The lower end of a micro servo needs a cover that houses the motor's tail and the control board and lets the lead out. Measured down from its joint face and along from mid-case, the 12 mm motor at −5.075 ends at 6.7, its last 1.5 mm only 10 mm across. The 0.8 mm board reaches from +1.15 to +10.65, is 10.3 mm wide and lies at 0.5 under the neighbour's 10.56 mm wide spigot. M1.4 × 20 screws with 2.2 × 0.8 mm heads pass at ±10.3, ±4.8 into threads that begin 11 mm above the joint and are 2.8 mm deep. A rubber grommet for a 4.6 × 2.2 mm slot in a 0.8 mm wall has a 6.2 × 3.8 × 0.8 mm flange inside; it guides three 1.1 mm cores out at the positive end. The whole servo, lead folded, passes a 23.4 × 12.9 mm opening. Yearly need: 5,000.

With a 12 mm motor in a 12.9 mm opening, only a thin metal wall fits, so I mill this from 6061-T6 and anodise it. The outside is 23 × 12 mm and swells to 12.7 mm round the motor; the 12.08 mm motor room leaves 0.31 mm there.

The cover is 7.7 mm high with a 0.6 mm floor, 0.4 mm clear of the motor. A ledge 1.35 mm below the joint carries the board with 0.05 mm of float, so the board needs no screws.

The corners are cut back 0.7 mm for the screw heads. That seat puts 2 mm of screw into the threads, and the heads stand 0.1 mm proud. At the lead's end a recess 2.4 mm deep and 5.8 mm wide, open to the base, takes the folded lead. The grommet's wall stands at the back of it. This exit is milled in a separate setting, with the cover on end.

The model, in build123d:

```python
"""Bottom cover. z rises from the base at 0 to the joint face at 7.7; x runs from mid-case, + toward the lead's end, which is also the servo's output end."""

import math
from build123d import *

LENGTH, WIDTH, CORNER_R = 23, 12, 1
LOW_SEAM = 7.7
BULGE_D, BULGE_BLEND_R = 12.7, 2.2  # both broad faces swell round the motor
RECESS, RECESS_DEPTH = 2.4, 0.7
SCREW_INSET = 1.2
SCREW_HOLE_D = 1.5
SCREW_X, SCREW_Y = LENGTH / 2 - SCREW_INSET, WIDTH / 2 - SCREW_INSET
MESHES = [(0.15, 10, 48, 4.275), (0.15, 11, 61, 5.4), (0.3, 8, 28, 5.4), (0.3, 9, 33, 6.3)]
CENTRES = [centres for *_, centres in MESHES]
OUTPUT_X = 5.5
MID_X = OUTPUT_X - CENTRES[3]
MOTOR_X = MID_X - CENTRES[0]
WALL, ROOM_CLIP, ROOM_R = 0.7, 2.7, 2.8
SPIGOT_H = 0.5
LEAD_IN = 0.15
SPIGOT_LOW = LOW_SEAM - SPIGOT_H
FLOOR, FLOOR_R, LEDGE_W = 0.6, 2.1, 0.5
MOTOR_ROOM_D, MOTOR_ROOM_FLOOR, CAP_ROOM_D = 12.08, 2.2, 10.4
FLOAT = 0.05
BOARD_T = 0.8
BOARD_LOW = SPIGOT_LOW - BOARD_T
LEDGE = BOARD_LOW - FLOAT
EXIT_W, EXIT_H, EXIT_Z, EXIT_X, EXIT_WALL = 4.6, 2.2, 2.6, 9.1, 0.8
NICHE_W, NICHE_H, NICHE_R, NICHE_ROOF = 5.8, 4.3, 1.5, 4.9


def level(z):
    return Plane.XY.offset(z)


def bore(d, low, high, mouth=None, lead_in=LEAD_IN):
    """The room of a round seat about z, with a lead-in at its "low" or "high" mouth."""
    r, a, b = d / 2, lead_in * (mouth == "low"), lead_in * (mouth == "high")
    wall = [(r + a, low), (r, low + a), (r, high - b), (r + b, high)]
    with BuildPart() as room:
        with BuildSketch(Plane.XZ):
            Polygon((0, low), *dict.fromkeys(wall), (0, high), align=None)
        revolve(axis=Axis.Z)
    return room.part


def bulged_outline():
    with BuildSketch() as outline:
        RectangleRounded(LENGTH, WIDTH, CORNER_R)
        with Locations((MOTOR_X, 0)):
            Circle(BULGE_D / 2)
        fillet(outline.vertices().filter_by(lambda v: abs(v.X - MOTOR_X) < BULGE_D / 4), BULGE_BLEND_R)
    return outline.sketch


def room_outline(inset=0.0, start=None, start_r=ROOM_R):
    """The room inside the walls, its corners clipped for the screws; from x = start on, if that is given."""
    x, y = LENGTH / 2 - WALL - inset, WIDTH / 2 - WALL - inset
    clip = ROOM_CLIP - inset * (2 - math.sqrt(2))
    end = [(x - clip, -y), (x, clip - y), (x, y - clip), (x - clip, y)]
    other = [(-a, -b) for a, b in end] if start is None else [(start, y), (start, -y)]
    with BuildSketch() as outline:
        Polygon(*end, *other, align=None)
        if start is not None:
            fillet(outline.vertices().group_by(Axis.X)[0], start_r)
        fillet(outline.vertices().filter_by(lambda v: start is None or v.X > x - clip - 1e-4), ROOM_R - inset)
    return outline.sketch


def exit_outline(more=0.0):
    """The lead's hole, seen from the output end, about its middle."""
    with BuildSketch() as outline:
        SlotOverall(EXIT_W + 2 * more, EXIT_H + 2 * more)
    return outline.sketch


def niche_outline():
    """The lead's recess, seen from the output end; it is open toward the base."""
    with BuildSketch() as outline:
        RectangleRounded(NICHE_W, 2 * NICHE_H, NICHE_R)
    return outline.sketch


def floor_outline(inset=0.0, end=EXIT_X - EXIT_WALL):
    """The bottom cover's floor, from the motor to the wall that holds the grommet."""
    start = MOTOR_X - FLOOR_R
    with BuildSketch() as outline:
        with Locations(((start + end) / 2, 0)):
            RectangleRounded(end - start, WIDTH - 2 * (WALL + LEDGE_W + inset), FLOOR_R)
    return outline.sketch


def bay_outline(inset=0.0):
    """The board's bay in the bottom cover: the room's outline, round at the motor's end."""
    room, half = room_outline(inset), WIDTH / 2 - WALL - inset
    with BuildSketch() as outline:
        add(room)
        with Locations((MOTOR_X, 0)):
            Rectangle(LENGTH, WIDTH, align=(Align.MAX, Align.CENTER), mode=Mode.SUBTRACT)
        with BuildLine():
            ThreePointArc((MOTOR_X, half), (MOTOR_X - half, 0), (MOTOR_X, -half))
            Line((MOTOR_X, -half), (MOTOR_X, half))
        make_face()
    return outline.sketch


body, niche, hole = bulged_outline(), niche_outline(), exit_outline()
steps = [(LEDGE, bay_outline()), (NICHE_ROOF, bay_outline(LEDGE_W)), (FLOOR, floor_outline())]
with BuildPart() as cover:
    with BuildSketch():
        add(body)
    extrude(amount=LOW_SEAM)
    with BuildSketch():
        with GridLocations(LENGTH, WIDTH, 2, 2):
            RectangleRounded(2 * RECESS, 2 * RECESS, RECESS - SCREW_INSET)
    extrude(amount=RECESS_DEPTH, mode=Mode.SUBTRACT)
    with GridLocations(2 * SCREW_X, 2 * SCREW_Y, 2, 2):
        add(bore(SCREW_HOLE_D, RECESS_DEPTH, LOW_SEAM), mode=Mode.SUBTRACT)
    # The board's bay with its ledge, the floor, and the motor's room
    for z, outline in steps:
        with BuildSketch(level(z)):
            add(outline)
        extrude(amount=LOW_SEAM - z, mode=Mode.SUBTRACT)
    with Locations((MOTOR_X, 0)):
        add(bore(MOTOR_ROOM_D, MOTOR_ROOM_FLOOR, LOW_SEAM), mode=Mode.SUBTRACT)
        add(bore(CAP_ROOM_D, FLOOR, MOTOR_ROOM_FLOOR), mode=Mode.SUBTRACT)
    # The lead's recess and the grommet's hole
    with BuildSketch(Plane.YZ.offset(EXIT_X)):
        add(niche)
    extrude(amount=LENGTH / 2 - EXIT_X, mode=Mode.SUBTRACT)
    with BuildSketch(Plane.YZ.offset(EXIT_X)):
        with Locations((0, EXIT_Z)):
            add(hole)
    extrude(amount=-EXIT_WALL, mode=Mode.SUBTRACT)

result = cover.part
```
